- **Job:** hold a loose M6 nut behind a square hole in a rack rail, and stop it turning while a screw is driven from the front.
- **Datum:** centre of the hole, rail's back face.
- **Rail:** hole 9.5 x 9.5 mm, sheet 1.7 to 2.6 mm thick. Holes are 12.7 mm apart up the rail at the closest, and all may be filled. Room behind: 7 mm.
- **Nut:** 11 x 11 x 4.5 mm, corners rounded to 0.6 mm. It needs at least 0.2 mm of float each way and must not fall out.
- **Screw:** M6 on the hole's centre; the longest reach 10 mm or more behind the rail.
- **Loads:** 4 kN of clamp load between nut and rail, which also presses the equipment's ear against anything on the rail's front face; 5 N·m if the screw jams, with no more than 15 degrees of turn in all.
- **Fitting:** by hand from behind, at most 60 N, removable and reusable.
- **Environment:** dry rooms, ten years.
- **Quantity:** 5 million a year, at a cost of a cent or two.

The part must flex by thumb, yet stand 4 kN. One folded strip does both, because most of the clamp load just squeezes it between nut and rail.

- **Material:** C45, 0.4 mm, stamped soft, then hardened to 45 HRC, zinc plated and baked. Strip of 0.5 mm would be almost twice as stiff.
- **Hooks:** 8 mm long necks span 9.0 mm at the throat and lean out 16 degrees, so they still press in a 1.7 mm rail, though by only about 0.04 mm a side. A 2.8 mm gap takes the 2.6 mm rail.
- **Shoulders:** an 8.2 mm throat traps the 11 mm nut.
- **Walls:** flared 6 degrees, which gives the legs room to close before they meet the nut.
- **Tabs:** four, 12.6 mm over their outsides, inside the closest pitch of 12.7 mm, with 0.4 mm of float.
- **Plate:** a 6.6 mm hole clears the screw. Lobes leave 3.0 mm of metal on each side of it, where bending is worst.

Jamming torque and hook set on thin rails need tests.

The part in CadQuery (millimetres):

```python
"""Cage. Spring-steel clip, folded from one blank: a quarter, mirrored twice.

Z = 0 is the front of the feet, and Z points to the back plate. The rail's back face lies at Z = T + GRIP = 3.2.
Y runs up the rail.
"""

import cadquery as cq
from math import cos, radians, sin, tan

T = 0.4  # strip, formed soft, then hardened and tempered to 45 HRC
HEIGHT = 9.2
PLATE_W = 12.3  # between the outer corners of the walls, which stop a turning nut before the tabs do
PLATE_HOLE = 6.6  # ISO 273 clearance for the screw's tip, which then leaves the nut 0.3 of float each way
BEND_R = 0.6  # inside: walls, tabs, shoulders and necks
LOBE_R = 3.5
NOTCH_Y = 5.25  # notches and reliefs end just past the tabs' bend
NOTCH_R = 0.6
RELIEF_R = 0.2
CORNER_R = 0.2  # tips of feet and tabs
RAIL_T = 2.6  # the thickest
GRIP = RAIL_T + 0.2  # from foot to shoulder, with room for the second foot to snap over
THROAT_W = 8.2  # clear between the shoulders: they trap the nut even when it lies against one wall
FLARE = 6  # walls, from the vertical; the shoulders are square to them and lie flat once the legs are pressed in
NECK_BEND = 100  # the necks lean out far enough to press in the thinnest rail too
HEEL_R = 1.2  # inside
FOOT_SPAN = 13
HOOK_L = 8
WALL_L = 10.8
TAPER_L = 1.6  # across the shoulder and its bend to the wall
TAPER_SLANT = 40  # of its edge, from the horizontal
TAPER_R = 1
LENGTH = 12.6  # over the tabs; within the rail's closest hole pitch of 12.7
TAB_SPAN = 10.4
TAB_W = 1.8
TAB_H = 3.2
MID_R = BEND_R + T / 2
LEAN = NECK_BEND + FLARE - 90  # necks, from the vertical
SHOULDER = cq.Vector(cos(radians(FLARE)), sin(radians(FLARE)))  # its direction
SEAT = cq.Vector(THROAT_W / 2 + T + BEND_R, T + GRIP - BEND_R)  # centre of the neck's bend
CORNER = cq.Vector(PLATE_W / 2 - T / 2, HEIGHT - T / 2)
THROAT_DIR = radians(FLARE + 90 + NECK_BEND / 2)
THROAT = SEAT + cq.Vector(cos(THROAT_DIR), sin(THROAT_DIR)) * (MID_R / cos(radians(NECK_BEND / 2)))
KNEE = THROAT + SHOULDER * (CORNER - THROAT).dot(SHOULDER)
HEEL = cq.Vector(THROAT.x + (THROAT.y - T / 2) * tan(radians(LEAN)), T / 2)
TOE = cq.Vector(FOOT_SPAN / 2, T / 2)
FLAT_Y = LENGTH / 2 - T - BEND_R  # the tabs' bend begins here
LOBE_Y = LENGTH / 2 - LOBE_R
RELIEF_X = CORNER.x - T / 2
TAB_OUT = TAB_SPAN / 2
TAB_IN = TAB_OUT - TAB_W
TAB_MID = LENGTH / 2 - T / 2


def strip(workplane, points, radii):
    """Draw the strip's section, T thick, along a middle line with rounded bends."""
    points = [cq.Vector(p) for p in points]
    ways = [(b - a).normalized() for a, b in zip(points, points[1:])]

    # Points on the middle line, each with the line's direction there
    stations = [(points[0], ways[0])]
    for p, d1, d2, r in zip(points[1:], ways, ways[1:], radii):
        half = d1.getAngle(d2) / 2
        stations += [
            (p - d1 * (r * tan(half)), d1),
            (p + (d2 - d1).normalized() * (r / cos(half) - r), (d1 + d2).normalized()),
            (p + d2 * (r * tan(half)), d2),
        ]
    stations.append((points[-1], ways[-1]))

    left = [(p.x - d.y * T / 2, p.y + d.x * T / 2) for p, d in stations]
    right = [(p.x + d.y * T / 2, p.y - d.x * T / 2) for p, d in reversed(stations)]
    outline = workplane.moveTo(*right[-1])
    for side in (left, right):
        outline = outline.lineTo(*side[0])
        for i in range(1, len(side) - 1, 3):
            outline = outline.lineTo(*side[i]).threePointArc(side[i + 1], side[i + 2])
        outline = outline.lineTo(*side[-1])
    return outline.close()


# Wall, shoulder, neck and foot
cage = strip(
    cq.Workplane("XZ"),
    [(TAB_OUT, CORNER.y), CORNER, KNEE, THROAT, HEEL, TOE],
    [MID_R, MID_R, MID_R, HEEL_R + T / 2],
).extrude(-WALL_L / 2)

# The shoulder tapers from the wall's length to the hook's
taper = (
    cq.Workplane("XY", origin=(SEAT.x, 0, SEAT.y + MID_R))
    .transformed(rotate=(0, -TAPER_SLANT, 0))
    .polyline([(-HEIGHT, HOOK_L / 2), (0, HOOK_L / 2), (TAPER_L, WALL_L / 2), (-HEIGHT, WALL_L / 2)])
    .close()
    .extrude(HEIGHT, both=True)
    .edges(cq.selectors.NearestToPointSelector((SEAT.x, HOOK_L / 2, SEAT.y + MID_R)))
    .fillet(TAPER_R)
)
cage = (
    cage.cut(taper)
    .edges("|Z")
    .edges(cq.selectors.NearestToPointSelector((TOE.x, HOOK_L / 2, 0)))
    .fillet(CORNER_R)
)

# Back plate, with metal for the lobe
top = cq.Workplane("XY", origin=(0, 0, HEIGHT))
plate = top.rect(TAB_OUT, FLAT_Y, centered=False).extrude(-T)
lobe = top.rect(TAB_IN - NOTCH_R, LENGTH / 2 + T, centered=False).extrude(-T)

# Retaining tab; the rear pair is like the front pair
tab = strip(
    cq.Workplane("YZ", origin=(TAB_OUT, 0, 0)),
    [(0, CORNER.y), (TAB_MID, CORNER.y), (TAB_MID, HEIGHT - TAB_H)],
    [MID_R],
).extrude(-TAB_W - NOTCH_R)
cage = cage.union(plate).union(lobe).union(tab)

# Lobe, rounded notch between lobe and tab, and relief between tab and wall
notch = (
    top.moveTo(0, NOTCH_Y)
    .rect(TAB_IN, TAB_H, centered=False)
    .extrude(-TAB_H)
    .cut(top.moveTo(0, LOBE_Y).circle(LOBE_R).extrude(-TAB_H))
    .edges("|Z and <Y")
    .fillet(NOTCH_R)
)
relief = (
    top.polyline([
        (TAB_OUT, NOTCH_Y),
        (TAB_OUT + 1.5 * RELIEF_R, NOTCH_Y),
        (RELIEF_X, WALL_L / 2),
        (TAB_OUT, LENGTH),
    ])
    .close()
    .extrude(-TAB_H)
    .edges("|Z and <Y")
    .fillet(RELIEF_R)
)
cage = (
    cage.cut(notch)
    .cut(relief)
    .edges("|Y")
    .edges(cq.selectors.BoxSelector((0, FLAT_Y, 0), (TAB_OUT + T, LENGTH, HEIGHT - TAB_H + T / 2)))
    .fillet(CORNER_R)
)

cage = cage.mirror("XZ", union=True).mirror("YZ", union=True)
cage = cage.cut(top.circle(PLATE_HOLE / 2).extrude(-HEIGHT))

result = cage
```
